The sliding handle bar of our pipe vise needs a grip at each end, 6,000 a year, in our red. Hands in oily gloves pull on it with up to 200 N. The bar also slides through its hole and is stopped with a knock, dozens of times a day.

The grip is built on a bought steel insert with a closed M8 thread. Measured from its mouth, the insert is 12 mm across and 14 mm long, with a waist of 10 mm diameter and 3 mm width centred at 7 mm. At assembly the mouth seats on a steel washer, 16 mm across, on the bar's end. The insert alone must take the knocks, so the grip's own material may not touch that washer. Rain, frost and cutting oil are normal.

Phenolic resists cutting oil, is coloured right through and feels warmer than steel. It is pressed round the insert in a mould that parts at the ball's equator.

A 28 mm ball suits the fingers and has no edges to catch a glove. A flat, 11 mm below its centre, faces the washer. The insert's mouth stands 0.5 mm proud of this flat, so knocks go from washer to steel and miss the brittle plastic.

Plastic fills the insert's waist and keys the ball against being pulled off. Above the insert's closed end there are 11.5 mm of material. The thinnest wall is at the flat, about 2.7 mm round the insert.

CAD program (CadQuery, mm):

```python
"""Ball."""

import cadquery as cq

BALL_D = 28
BALL_FLAT = 11
INSERT_D, INSERT_LENGTH, INSERT_WAIST, INSERT_PROUD = 12, 14, 10, 0.5  # moulded into the ball


def make_ball_insert():
    """A closed, knurled bush with a waist; z = 0 at its mouth."""
    waist = (
        cq.Workplane("XY", origin=(0, 0, INSERT_LENGTH / 2 - 1.5))
        .circle(INSERT_D)
        .circle(INSERT_WAIST / 2)
        .extrude(3)
    )
    return cq.Workplane("XY").circle(INSERT_D / 2).extrude(INSERT_LENGTH).cut(waist)


below_flat = (
    cq.Workplane("XY", origin=(0, 0, -BALL_FLAT))
    .rect(2 * BALL_D, 2 * BALL_D)
    .extrude(-BALL_D)
)

ball = (
    cq.Workplane("XY")
    .sphere(BALL_D / 2)
    .cut(below_flat)
    .cut(make_ball_insert().translate((0, 0, -BALL_FLAT - INSERT_PROUD)))
)

result = ball
```
